The roof control of a car has a knob that slides and tilts. This piece carries the knob's lever along the car and returns it to the middle.

Datum: lever axis in mid-slide, y forward; z up from the carrier's deck.

- Case on the deck, in PC-ABS: x ±17.25, y −13.5 to 30.0. Travel 3 mm each way. Circuit board at z 10.
- Deck opening: x ±8.7, y −6.3 to 20.2.
- Lever: 10.2 mm wide, on a 2 mm pin at z −9.5. It passes up through this piece, with a rocker 20 mm long above. Its two cross feet, 19.8 mm long, dip to the deck at y ±9.
- Two 4 mm plungers point outward at y 23, z 3.5, each on a coil spring of 3.8 mm.
- A contact spring sits at x 12, y 15, z 7, and a detent leaf at x −12, y 17.5, z 6.8. Each has a 2.4 mm hole and, 4.5 mm behind it, a 2 mm one.
- Light for the knob passes at x −7.3, y 15.5.
- 20 N on the knob; 150,000 a year.

Low friction decides the material: acetal slides well on the PC-ABS deck and moulds to close sizes.

The base is a 2 mm plate, 34 x 37.5 mm, which leaves the 3 mm of travel to the case at each end. Rims along its sides stiffen it, since large slots let through the lever, its feet and the light. Four feet end 0.25 mm below the board, so the slider cannot lift or tip far.

A barrel across the front holds both plungers. Its two bores narrow from 4.3 mm at the mouth to 4.0 mm at a 2 mm web, against which the springs push.

Two lugs reach down through the deck to the lever's pin, 0.25 mm clear of the lever on each side. They are 2.95 mm thick and 5.8 mm long at the root. With 20 N shared between them, the stress there is 10 x 9.5 / 16.5 = 6 MPa.

Each spring strip gets a boss with a screw hole and a peg, which stops it from turning. Side cores form the bores and pin holes.

The model, in CadQuery:

```python
"""Slider. The brief's datum lies at y = 23 (lever axis in mid-slide) and z = 23 (the carrier's deck) here."""

import cadquery as cq

SKIRT = 1.3
DRAFT, FINE = 1, 0.6  # degrees: usual, and on guides and deep ribs
PLAY = 0.25
SMALL_BOSS = 4.8
SMALL_PILOT = 1.7
PEG = 2
DECK_Z = 23
BOARD_Z = 33


def paired(*spots):
    return [(side * x, y) for x, y in spots for side in (-1, 1)]


LEVER_PIVOT = (23, 13.5)
LEVER_PIN = 2
LEVER_HALF = 5.1
GATE_Y = 9
GATE_W = 1.6
GATE_X = 10.4
GATE_SWING = 1.1
SLIDER_HALF = 17
SLIDER_REAR = 12.5
SLIDER_FRONT = 50
LEG_X = 8.3
LEG_HALF = 2.9
PLUNGER_Y = 46
PLUNGER_Z = 26.5
PLUNGER_D = 4
COIL_X = 1
WIPER = (12, 38, 30)
WIPER_PEG = 4.5
DETENT = (-12, 40.5, 29.8)
BARB_Y = 38


def blocks(spots, length, width, z0, z1, draft=DRAFT):
    """Rectangles centred on the spots, extruded from z0 to z1; they narrow by the draft."""
    return cq.Workplane("XY", origin=(0, 0, z0)).pushPoints(spots).rect(length, width).extrude(z1 - z0, taper=draft)


def posts(spots, d, z0, z1, draft=FINE):
    return cq.Workplane("XY", origin=(0, 0, z0)).pushPoints(spots).circle(d / 2).extrude(z1 - z0, taper=draft)


def pilots(spots, d, mouth, floor):
    """Cored holes for thread-forming screws."""
    return posts(spots, d + 0.1, mouth, floor, 0.55)


y, z = LEVER_PIVOT

outline = cq.Sketch().rect(2 * SLIDER_HALF, SLIDER_FRONT - SLIDER_REAR).vertices().fillet(1)
slider = (
    cq.Workplane("XY", origin=(0, (SLIDER_REAR + SLIDER_FRONT) / 2, DECK_Z))
    .placeSketch(outline)
    .extrude(2, taper=DRAFT)
)

# barrel for the plungers
barrel = blocks([(0, PLUNGER_Y)], 2 * SLIDER_HALF, 6.8, DECK_Z, PLUNGER_Z + 3.4, FINE)
slider = slider.union(barrel.edges("|X and >Z").fillet(3))

# stiffening rims
rim_y0, rim_y1 = SLIDER_REAR + 2, PLUNGER_Y - 2
rim_spots = paired((SLIDER_HALF - SKIRT / 2, (rim_y0 + rim_y1) / 2))
slider = slider.union(blocks(rim_spots, SKIRT, rim_y1 - rim_y0, DECK_Z, DECK_Z + 5))

# feet under the board
feet = paired((SLIDER_HALF - 2, SLIDER_REAR + 2), (SLIDER_HALF - 4, PLUNGER_Y))
slider = slider.union(posts(feet, 2.8, DECK_Z + 1, BOARD_Z - PLAY))

for x, screw_y, top in (WIPER, DETENT):
    slider = (
        slider.union(posts([(x, screw_y)], SMALL_BOSS + 0.2, DECK_Z + 1, top))
        .union(posts([(x, screw_y - WIPER_PEG)], PEG - 0.1, DECK_Z + 1, top + 1, 0))
        .union(blocks([(x, screw_y - 4.25)], 1.4, 5.5, DECK_Z + 1, top))
        .cut(pilots([(x, screw_y)], SMALL_PILOT, top, DECK_Z))
    )

# legs for the lever's pivot, rounded at their far end
leg_x0 = LEVER_HALF + PLAY
legs = blocks(paired(((leg_x0 + LEG_X) / 2, y)), LEG_X - leg_x0, 2 * LEG_HALF, DECK_Z, z - 2.7, FINE)
slider = slider.union(legs.edges("|X and <Z").fillet(2.6))

# for the lever, the knob's light and the lever's cross feet
light_y0, light_y1 = y + GATE_Y, PLUNGER_Y - 3.6
gate_spots = [(0, y - GATE_Y), (0, y + GATE_Y)]
slider = (
    slider.cut(blocks([(0, BARB_Y / 2)], 2 * (LEVER_HALF + PLAY), BARB_Y, DECK_Z, DECK_Z + 2, 0))
    .cut(blocks([(0, (light_y0 + light_y1) / 2)], 2 * LEG_X, light_y1 - light_y0, DECK_Z, DECK_Z + 2, 0))
    .cut(blocks(gate_spots, 2 * (GATE_X + PLAY), GATE_W + 3 * GATE_SWING + 2 * PLAY, DECK_Z, DECK_Z + 2, 0))
)

# bores for the plungers and the lever's pin
for side in (-1, 1):
    slider = slider.cut(
        cq.Workplane("YZ", origin=(side * 25, 0, 0))
        .moveTo(PLUNGER_Y, PLUNGER_Z)
        .circle((PLUNGER_D + 0.45) / 2)
        .extrude(side * (COIL_X - 25), taper=0.5)
    )
slider = slider.cut(cq.Workplane("YZ").moveTo(y, z).circle((LEVER_PIN + 0.2) / 2).extrude(25, both=True))

result = slider
```
